- Road wheel of a small toy, without its tyre. Two per toy, 400,000 a year.
- Datum: the toy's centre plane; positions in mm out along the axle.
- Axle: steel, 1.8 diameter, knurled, ending at 22.7; a 2.6 shoulder at 21.2.
- Bearing boss of the gear case: 4.4 across, standing round the axle as far as 21.1. It doesn't turn.
- Tyre: soft TPE, 9.36 bore, 12 outside, 1.8 wide, from 20.1 to 21.9. It must not creep off outward.
- Chassis opening: from 19.75 to 23.0.
- Loads: 0.33 N of weight, 23.5 mN m if the wheel is held with the motor stalled, and falls of 0.75 m.
- Indoor floors, with lint.

The bearing boss reaches past the middle of the tyre, so the wheel has to be a dish that closes over it. The hub begins at 21.2, on the axle's shoulder, and the inside of the rim, about 7.5 mm across, leaves 1.5 mm round the boss.

That leaves a hub 1.5 mm long. Its bore is 1.788 mm with a lead-in of 0.3 mm, pressed on the knurl. A held wheel puts 23.5 / 0.9 = 26 N on the bore's surface, which the knurl has to carry.

The rim is 9.6 mm, so the tyre is stretched by 0.24 mm and grips. A bevel at the inner edge helps it on, and a flange of 10.8 mm stops it on the outside. The flange stays 0.6 mm inside the tread and never touches a flat floor.

Black ABS is stiff enough and cheap at 400,000 a year. The web and rim are both about 1.1 mm thick, and the gate lies in a dimple of the outer face.

CAD program (CadQuery, mm):

```python
"""Wheel. Z runs outward along the axle; z = 0 is the rim's inner edge, 20.1 out from the toy's centre plane."""

import math
import cadquery as cq

PLAY = 0.1
LEAD, LEAD_ANGLE = 0.3, 30  # lead-in of bores and point of pins
DIMPLE_D, DIMPLE_DEPTH = 1.2, 0.35  # sinks the stub of a gate under a face that runs
GRIP = 0.012
AXLE_SEAT_D = 1.8
RIM_D = 9.6
TYRE_WIDTH = 1.8
GATE_R = 2.1
AXLE_BOSS_D, AXLE_BOSS_OUT = 4.4, 21.1  # the bearing reaches past the middle of the tyre
WHEEL_IN = 20.1
WHEEL_OUT = 22.7


def slope(angle):
    return math.tan(math.radians(angle))


def dimple(face=0.0, way=1, radius=GATE_R):
    """The hollow for a gate, in the face at that height; way leads into the piece."""
    length = DIMPLE_DEPTH + 0.02
    end_r = (DIMPLE_D - 0.2) / 2
    return cq.Workplane(
        obj=cq.Solid.makeCone(
            end_r + length * slope(15),
            end_r,
            length,
            cq.Vector(radius, 0, face - way * 0.02),
            cq.Vector(0, 0, way),
        )
    )


width, rim, hub = WHEEL_OUT - WHEEL_IN, RIM_D / 2, AXLE_BOSS_OUT + PLAY - WHEEL_IN
bore = (AXLE_SEAT_D - GRIP) / 2

wheel = (
    cq.Workplane("XZ")
    .polyline([
        (bore + LEAD * slope(LEAD_ANGLE), hub),
        (AXLE_BOSS_D / 2 + 0.5, hub),
        (AXLE_BOSS_D / 2 + 0.6, width - 1.1),
        (rim - 1.1, width - 1.1),
        (rim - 1.05, 0),
        (rim - 0.3, 0),
        (rim, 0.3),
        (rim, TYRE_WIDTH),
        (rim + 0.6, TYRE_WIDTH),
        (rim + 0.6, width),
        (bore, width),
        (bore, hub + LEAD),
    ])
    .close()
    .revolve(360, (0, 0, 0), (0, 1, 0))
    .cut(dimple(width, -1))
)

result = wheel
```
